When a folding warning triangle is raised, its two sloping sides meet at the top and must be held together by a push of the thumb. The datum is the seat on the front side.

- The front side is ABS: a flat seat 11 mm across, 1.5 mm below the surrounding face, with a 5.4 mm bore on through it. A ring-shaped ridge on the seat, 0.4 mm high and 7.7 mm in mean diameter, is there to melt in ultrasonic welding.
- The rear side has a lip about 1 mm thick with a 5.4 mm hole. Its back edge is 11 mm behind the seat, and a 45° chamfer leads into it.
- The part stays in the front side for good and must not stand out of its face.
- Closing and opening each take 10 to 50 N, by hand, over the sign's life.
- Closed, there should be no play along the axis. Shear is carried elsewhere.
- −20 to +65 °C.
- 300,000 a year.

Repeated snapping needs a tough plastic that also welds to ABS, which suggests polycarbonate. A 10 mm head, 1.5 mm thick, is welded to the seat and finishes flush.

A 1.5 mm slot splits the 5.2 mm shank into two prongs, 10.3 mm from root to barb, with flats that narrow them to 3 mm. The barbs are 6.3 mm across, and their corners, 1.5 mm off the middle, meet the 5.4 mm hole first. Each prong therefore closes by √(3.15² − 1.5²) − √(2.7² − 1.5²) = 0.52 mm. Strain is 1.5 × 1.85 × 0.52 / 10.3² = 1.4 %.

A 45° lead-in closes the prongs. The barbs' back slope, at 50°, lets them out again on a firm pull and bears on the hole's edge with preload, which removes the play. Moulding can vary the 11 mm by about 0.1 mm, and a preload of 0.05 mm on each prong would take up only 0.05 / tan 50° = 0.04 mm along the axis, so some signs would have play. The preload is therefore 0.2 mm, which takes up 0.17 mm. The barbs' crests then lie (3.15 − 2.9) / tan 50° = 0.21 mm behind the edge, so they still pass it if the 11 mm comes out 0.1 mm long. Closed, each prong stays bent by about 0.24 mm, a strain of 0.6 %, which polycarbonate can bear while the sign stands. Forces of about 18 N in and 24 N out are estimates to be tested. Moulded with the parting along its axis, the stud needs no slide.

CAD program (CadQuery, mm):

```python
"""Apex stud. The head's underside is z = 0. The barbs' back slopes bear behind the rear side's lip, and draw the sign's two sides together."""

from math import radians, tan
import cadquery as cq

HOLE = 5.4
SEAT = 5.5
CATCH = 5.5
STUD_HEAD_D, STUD_HEAD_H = 10, 1.5
STUD_D, BARB_D, PRONG_W, STUD_SLOT, PRELOAD = 5.2, 6.3, 3, 1.5, 0.2  # the preload takes up 0.17 mm along the axis
BARB_LAND, BARB_LEAD, LEAD_IN, LET_GO = 0.4, 1.5, 45, 50  # it closes with about 18 N and opens with 24 N

back = tan(radians(LET_GO))
catch = -SEAT - CATCH + ((HOLE - STUD_D) / 2 + PRELOAD) / back
crest = catch - (BARB_D - STUD_D) / 2 / back
tip = crest - BARB_LAND - BARB_LEAD

stud = (
    cq.Workplane("XZ")
    .polyline([
        (0, STUD_HEAD_H), (0, tip), (BARB_D / 2 - BARB_LEAD * tan(radians(LEAD_IN)), tip), (BARB_D / 2, tip + BARB_LEAD),
        (BARB_D / 2, crest), (STUD_D / 2, catch), (STUD_D / 2, 0), (STUD_HEAD_D / 2, 0), (STUD_HEAD_D / 2, STUD_HEAD_H),
    ])
    .close()
    .revolve(360, (0, 0, 0), (0, 1, 0))
    .edges(">Z")
    .fillet(0.6)
)
slot = (
    cq.Workplane("XZ", origin=(0, 0, tip))
    .slot2D(2 * (-tip - 0.2), STUD_SLOT, 90)
    .extrude(BARB_D / 2, both=True)
)
flats = (  # flats let the prongs close
    cq.Workplane("XY", origin=(0, 0, tip))
    .rarray(1, PRONG_W + BARB_D, 1, 2)
    .box(2 * BARB_D, BARB_D, -tip - 2, centered=(True, True, False))
)

result = stud.cut(slot).cut(flats)
```
